- The right foot's sole for a 1.7 kg dancing robot that works on desks.
- Datum: the point on the desk under the middle of the ankle servo's axis, which runs fore and aft; x outward (to the robot's right), y rearward.
- A servo holder lies flat on top, from x -17 to 39, y ±22. M2 screws join the two at x -11 and 33.5, y ±14.5; nothing may stand out below.
- The weight, 17.5 N, may rest on this foot alone, anywhere from 50 mm ahead of the datum to 60 mm behind it and up to 40 mm outward.
- The other ankle is 68 mm away, on the inner side; stay within 30 mm inward so that the feet pass each other.
- Pupils may want to bolt things to the foot.
- 1,000 a year.

The feet may not meet, so the sole is lopsided: 24.5 mm inward, 48 mm outward. It reaches 59 mm ahead of the datum and 73 mm behind, which covers the weight's path with room to spare. All four corners are rounded.

I cut it by laser from 1.5 mm 5052-H32 and fold up both long edges over 96 mm. These rims, 7 mm high with 10 mm ears at their ends, keep the long plate stiff. Past the rims the sheet is flat for 18 mm. With all the weight on the rear edge, 17.5 N x 18 mm on a section 63.5 mm wide gives 13 MPa, far below yield.

Four countersinks from below keep the M2 screw heads flush, so they cannot scratch the desk or make the foot rock. Ten spare 2.4 mm holes near the edges are there for pupils' additions. They are countersunk to 4.5 mm from below, like the other four, for M2 screws with their nuts on top: in plain 3 mm holes the head or nut of a pupil's M3 screw would stand 2.4 mm out and make the foot rock. The middle of each long side has no hole: a nut needs 2 mm beside the hole's middle, and the holder leaves none on the inner side and 1.5 mm on the outer.

CAD program (FreeCAD, mm):

```python
"""Right sole. The sizes below have x outward; the result is mirrored, so its outward side lies at -x."""

import math
import FreeCAD as App
import Part
from FreeCAD import Vector

T = 1.5
SOLE_IN, SOLE_OUT, SOLE_L, SOLE_Y, TOE_R_IN, TOE_R_OUT = -24.5, 48, 132, 7, 16, 13
RIM_L, RIM_H, EAR_L, EAR_H = 96, 7, 18, 10
FOOT_BOLTS = [(x, y) for x in (-11, 33.5) for y in (-14.5, 14.5)]
# For pupils, at the toe and heel and along the sides; midway along the sides the holder leaves no room for a nut
SPARE_HOLES = [(x, y) for x in (-7.5, 12.5, 32.5) for y in (-54, 68)] + [(x, y) for x in (-17, 40.5) for y in (-31, 45)]
SUNK_HOLE, SUNK_D = 2.4, 4.5  # countersinks for ISO 10642 M2


def outline(*corners):
    """A face through the corners; a third number rounds that corner."""
    points = [Vector(c[0], c[1], 0) for c in corners]
    ends, arcs = [], []
    for i, corner in enumerate(corners):
        p = points[i]
        if len(corner) == 2:
            ends.append((p, p))
            arcs.append(None)
            continue
        radius = corner[2]
        u = (points[i - 1] - p).normalize()
        v = (points[(i + 1) % len(points)] - p).normalize()
        half_angle = u.getAngle(v) / 2
        setback = radius / math.tan(half_angle)
        middle = p + (u + v).normalize() * (radius / math.sin(half_angle) - radius)
        start, end = p + u * setback, p + v * setback
        ends.append((start, end))
        arcs.append(Part.Arc(start, middle, end).toShape())
    edges = []
    for i, arc in enumerate(arcs):
        edges.append(Part.LineSegment(ends[i - 1][1], ends[i][0]).toShape())
        if arc:
            edges.append(arc)
    return Part.Face(Part.Wire(edges))


def about_x(*half):
    """The outline of this half and its mirror image in the x axis."""
    return outline(*half, *[(x, -y, *r) for x, y, *r in reversed(half) if y])


def fold(profile, at, heading, width, t=T):
    """A bend of 90 degrees up from an edge of the flat, with the flange beyond it.
    profile: the flange's outline, with x away from the bend; at: the edge's middle; heading: the way out of the flat."""
    corners = [Vector(0, u * width / 2, z) for u, z in ((-1, 0), (1, 0), (1, t), (-1, t), (-1, 0))]
    bend = Part.Face(Part.makePolygon(corners)).revolve(Vector(0, 0, 2 * t), Vector(0, -1, 0), 90)
    upright = App.Placement(Vector(2 * t, 0, 2 * t), App.Rotation(Vector(0, 1, 0), -90))
    flange = profile.extrude(Vector(0, 0, t)).transformed(upright.toMatrix())
    edge = App.Placement(at, App.Rotation(Vector(0, 0, 1), heading))
    return bend.fuse(flange).transformed(edge.toMatrix())


def make_left_sole():
    """Stands on z = 0, under the ankle roll servo; both long edges are turned up, with an ear at each end."""
    end, rim = SOLE_L / 2, RIM_L / 2
    inner, outer = SOLE_IN + 2 * T, SOLE_OUT - 2 * T
    flat = about_x((inner, rim), (inner + T, rim, 0.5), (inner + T, rim + T, 0.5), (SOLE_IN, rim + T), (SOLE_IN, end, TOE_R_IN),
                   (SOLE_OUT, end, TOE_R_OUT), (SOLE_OUT, rim + T, 1), (outer - T, rim + T, 0.5), (outer - T, rim, 0.5), (outer, rim))
    sole = flat.extrude(Vector(0, 0, T))
    sole.translate(Vector(0, SOLE_Y, 0))
    side = about_x((0, rim), (EAR_H - 2 * T, rim, 4), (EAR_H - 2 * T, rim - EAR_L + 2, 3), (RIM_H - 2 * T, rim - EAR_L, 1))
    for x, heading in ((outer, 0), (inner, 180)):
        sole = sole.fuse(fold(side, Vector(x, SOLE_Y, 0), heading, RIM_L))
    sole = sole.removeSplitter()
    holes = []
    for x, y in FOOT_BOLTS + SPARE_HOLES:
        holes.append(Part.makeCylinder(SUNK_HOLE / 2, T, Vector(x, y, 0)))
        holes.append(Part.makeCone(SUNK_D / 2, 0, SUNK_D / 2, Vector(x, y, 0)))
    return sole.cut(holes).removeSplitter()


result = make_left_sole().mirror(Vector(0, 0, 0), Vector(1, 0, 0))
Part.show(result)
```
